The rear half of a connector insert holds four live contacts in a metal body. Datum: the body's front end face, positive forward.

- Body: bore 11.6 mm, opening to 12.8 mm over the last 1.8 mm; two opposite notches in the end face, 3 mm wide and 1 mm deep, must stop the insert turning.
- A 10 x 1 O-ring seals in the bore at −3.2 mm.
- A locking ring, 16 mm inside with a 9.8 mm lip hole, presses back at +1.3 mm.
- Front half: polyamide 6, neck 9.0 ±0.05 mm, rear face at −2.2 mm, with a gate mark in its middle. Joined for good, with rings already round the neck.
- Contacts: four on a 5.0 mm circle, pressed in from the front; 1.7 mm tails, 1.8 mm barbs 1.2 mm behind a bead that seats at −2.2 mm.
- Liquid epoxy behind must not reach the front.
- 314 N forward pull; UL 94 V-0; damp, −10 to 70 °C.
- 20,000 a year.

Rings already surround the neck, so the joint cannot be reached from the side. An ultrasonic weld works from behind, and that calls for the same polymer: polyamide 6, here with 30% glass and a V-0 rating, injection moulded.

The 8.5 mm weld bore is 0.25 mm a side smaller than the neck. Over 2.5 mm this gives 71 mm², or 4.4 MPa at 314 N. A closed groove below takes most of the melt, and a small recess clears the gate mark.

The floor is 2 mm thick. Its holes are 1.69 mm, up to 0.065 mm larger, so barbs of the full 1.8 mm bite by at least 0.045 mm on the diameter and hold back the resin. They bite below the groove, where the floor is solid.

A 14.9 mm flange, 1.3 mm thick, is clamped on the body. Behind it, an 11.45 mm pilot centres the housing, and a 10 mm seat squeezes the O-ring by 20%. The two lugs are 2.8 mm wide and 0.9 mm deep, so the flange lands before they do.

CAD program (CadQuery, mm):

```python
"""Terminal housing, on its rear face at z = 0. z points forward, and the body's front end face is at z = 4.2.

The barrel is the body, and the carrier is the front half.
"""

from math import radians, tan
import cadquery as cq

DRAFT = 0.6                                     # degrees
PLAY = 0.2                                      # of the lugs in the notches' width
POLES = 4
POLE_CIRCLE = 5
BARREL_L = 29.5
SPIGOT_L = 4
RAMP_D = 12.8
NOTCH_W, NOTCH_L = 3, 1                                     # for the housing's two lugs
NECK_D, WELD_L, FLANGE_D, FLANGE_T = 9, 3.5, 14.9, 1.3
SHEAR, SHEAR_L, TRAP_W, TRAP_L = 0.25, 2.5, 0.5, 1          # the weld's interference a side, its length, and the groove for its melt
HOUSING_D = 10
HOUSING_FLOOR = 2
PILOT_D, PILOT_L = 11.45, 2.7                               # centres the housing and backs the O-ring
GATE_ROOM = 1.6
SHANK_D = 1.7
PRESS = 0.01
SLIP = 0.1
FLANGE_Z = BARREL_L + SPIGOT_L
CARRIER_Z = FLANGE_Z + FLANGE_T - WELD_L
HOUSING_Z = CARRIER_Z - HOUSING_FLOOR
WELD_BORE = NECK_D - 2 * SHEAR
TAIL_HOLE = SHANK_D - PRESS


def turn(*corners):
    """Revolves an outline of (diameter, z) about z."""
    outline = [(d / 2, z) for d, z in corners]
    return cq.Workplane("XZ").polyline(outline).close().revolve(360, (0, 0), (0, 1))


def slim(d, length):
    """A diameter after that length of draft; a negative length widens it."""
    return d - 2 * tan(radians(DRAFT)) * length


flange, socket = FLANGE_Z - HOUSING_Z, HOUSING_FLOOR
pilot, top = flange - PILOT_L, flange + FLANGE_T

housing = turn((0, 0), (HOUSING_D - 0.6, 0), (HOUSING_D, 0.3), (HOUSING_D, pilot), (PILOT_D, pilot), (PILOT_D, flange - 0.8),
               (RAMP_D - 0.4, flange), (FLANGE_D, flange), (FLANGE_D - 0.1, top), (0, top))

# lugs, which key the insert to the barrel
lugs = (
    cq.Workplane("XY", origin=(0, 0, flange))
    .rect(NOTCH_W - PLAY, FLANGE_D - 0.4)
    .extrude(SLIP - NOTCH_L)
)
housing = housing.union(lugs)

bore = turn((0, top), (NECK_D + 0.6, top), (NECK_D + 0.15, top - 0.2), (NECK_D + 0.1, socket + SHEAR_L + 0.2),
            (slim(WELD_BORE, -SHEAR_L), socket + SHEAR_L), (slim(WELD_BORE, TRAP_L), socket - TRAP_L), (WELD_BORE - 2 * TRAP_W, socket - TRAP_L),
            (WELD_BORE - 2 * TRAP_W - 0.1, socket), (0, socket))
housing = housing.cut(bore)

tail_holes = (
    cq.Workplane("XY")
    .polarArray(POLE_CIRCLE / 2, 0, 360, POLES)
    .circle(TAIL_HOLE / 2)
    .extrude(top)
)
housing = housing.cut(tail_holes)

# room for the carrier's gate mark
gate_room = cq.Workplane("XY", origin=(0, 0, socket)).circle(GATE_ROOM / 2).extrude(GATE_ROOM / 2, both=True)
housing = housing.cut(gate_room)

result = housing
```
